A radio receiver weighing 0.5 g, with a flat back of 10 x 8 mm, has to be fixed to an upright plastic wall inside a small quadcopter. On that wall, measured from the craft's centreline and from the ground, the free area runs from 8 mm right to 4.4 mm left and from 31 to 39.6 mm high; a wire window lies below it and an aerial hole to the left. Rotor vibration is constant and crashes are frequent. The yearly need is 1,000.

Half a gram needs no screws, and a receiver this small has no room for them. A piece of adhesive foam holds it and beds it on the wall, even where that is not quite flat. It does not keep out the rotors' buzz. With a modulus of about 0.3 N/mm², 8 x 7 mm of foam 1 mm thick has a stiffness of 17 N/mm, and half a gram on that rings at about 900 Hz. The rotors turn at 230 to 520 Hz, and foam keeps out only what lies above 1.4 times its own frequency. That is square to the wall. Along it the foam shears, with a modulus of about 0.1 N/mm² and so 5.6 N/mm, and the receiver rings at about 530 Hz. So none of the buzz at the rotors' speed is kept out, and near top speed the receiver shakes harder than the wall, perhaps a few times over. A circuit board this light can take that: even shaken at 100 times its weight, it pulls on the foam with only 0.5 N and shifts by 0.1 mm.

I make it 8 x 7 mm, so it stays inside the receiver's outline by 1 mm at the ends and 0.5 mm at the sides, and no sticky edge is left to gather grass. On the wall it fits the free height of 8.6 mm with room for careless placing.

The foam is 1 mm thick. The pad is die-cut from strip, with 1 mm corner radii so that the corners do not start to peel.

CAD program (build123d, mm):

```python
"""Receiver pad, drawn lying flat about its own middle: on the wall x runs level to the craft's right, y up, and z from the wall to the receiver."""

from build123d import *

PAD_R = 1  # corners of the die-cut pads
RECEIVER_PAD = (8, 7, 1)


def flat_pad(length, width, thickness):
    with BuildPart() as pad:
        with BuildSketch():
            RectangleRounded(length, width, PAD_R)
        extrude(amount=thickness)
    return pad.part


result = flat_pad(*RECEIVER_PAD)
```
